Several reduction wheels with pinions run free on one fixed steel spindle of 4.95 mm diameter in a small robot. Two neighbouring brass pinions leave a gap of 2.38 mm between their end faces, and this part fills it so that neither drifts along the spindle. One face is a plain shank of 8 mm diameter; the other is a toothed end, solid out to 8.2 mm. The two turn independently, often in opposite directions, at about 32 rpm, with only light end thrust. It runs dry, indoors. 100 are needed a year.

The part rubs on a moving face at each end and gets no oil, so I make it of acetal, which slides dry on brass or steel. It is a plain ring, turned, drilled and parted off from bar.

The length is 2.18 mm, which leaves 0.1 mm of play at each end of the gap. The bore of 5.1 mm is 0.15 mm over the spindle, so the ring can float and turn with either neighbour. The outside is 9 mm. With 0.3 mm chamfers, each face is flat from 5.7 to 8.4 mm across, which covers nearly all the solid metal of both pinions.

CAD program (CadQuery, mm):

```python
"""Spindle spacer."""

import cadquery as cq

SHEET = 1.52  # thickness of the sheet bracket that holds the spindle near its middle
LEAD_IN = 0.3
END_PLAY = 0.1
CHEEK_GAP = 96
CHEEK_IN = CHEEK_GAP / 2
SPINDLE_D = 5
PINION_LENGTH = 17.5
NYLON_T = 1
OUTER_PINION = CHEEK_IN - NYLON_T - END_PLAY  # end of the outermost pinion's shank, along the spindle from midway between the two cheeks that hold it
INNER_PINION = OUTER_PINION - PINION_LENGTH - END_PLAY
BRACKET_Y = INNER_PINION - PINION_LENGTH - END_PLAY - NYLON_T  # the bracket's face toward that pinion, from the same middle
GRIP_PINION = BRACKET_Y - SHEET - NYLON_T - END_PLAY - PINION_LENGTH
SPINDLE_SPACER = GRIP_PINION + INNER_PINION - PINION_LENGTH - 2 * END_PLAY


result = (
    cq.Workplane("XY")
    .circle(9 / 2)
    .circle((SPINDLE_D + 0.1) / 2)
    .extrude(SPINDLE_SPACER)
    .faces("|Z")
    .edges()
    .chamfer(LEAD_IN)
)
```
